Each landing leg of a small drone folds by hand on one cross pin, which also has to hold a spring. All positions count from the leg's middle. The leg is 13 mm wide, with a 2.2 mm bore. On one side the plastic pod has a 1.98 mm bore from 6.95 to 12.4 mm. On the other it has a 3.55 mm bore, in which a coil spring, 3.4 mm outside and 2.2 mm inside, must be held at 5.7 mm length against the leg. The spring pushes with 21 to 26 N, and nothing may stand out past the pod's skin at 13.8 mm. Landings load the pin sideways with about 45 N. There are four in an aircraft, 80,000 a year.

The spring needs a seat at 6.5 + 5.7 = 12.2 mm, and a head on the pin is the simplest one. At 80,000 a year that means cold heading, from C10C wire.

The head is 3.4 mm across and 0.8 mm thick. It covers the spring's end, passes the 3.55 mm bore and stays 0.8 mm inside the skin. The shank is 2 mm, which leaves the leg 0.2 mm of play. It is 24.4 mm long under the head, so its tip ends 0.2 mm short of the bore's end. A small chamfer starts it into the 1.98 mm hole. The squeeze of 0.02 mm, with a knurl that the shop adds to the last 5 mm of that end, grips against the spring's 26 N. The knurl may be 2.1 mm across at most, as it has to pass through the spring and the leg, both 2.2 mm inside.

At the leg's middle the 45 N would bend the pin with 45 x 6.95 = 313 N·mm, or 400 MPa, near the steel's limit, until the head touches its bore and takes a share. A drop test has to show that this holds.

The part in CadQuery (millimetres):

```python
"""Leg pin. z = 0 is the underside of its head, 12.2 mm from the leg's middle; the shank runs down from there."""

import cadquery as cq

LEG_PIN_D = 2
LEG_PIN_LENGTH = 24.4
LEG_PIN_HEAD = (3.4, 0.8)


def leg_pin_profile():
    """From the head, which seats the spring, to the tip."""
    r, (head, thick) = LEG_PIN_D / 2, LEG_PIN_HEAD
    return [(0, thick), (head / 2 - 0.2, thick), (head / 2, thick - 0.2), (head / 2, 0), (r, 0), (r, 0.4 - LEG_PIN_LENGTH), (r - 0.3, -LEG_PIN_LENGTH), (0, -LEG_PIN_LENGTH)]


pin = cq.Workplane("XZ").polyline(leg_pin_profile()).close().revolve(360, (0, 0), (0, 1))

result = pin
```
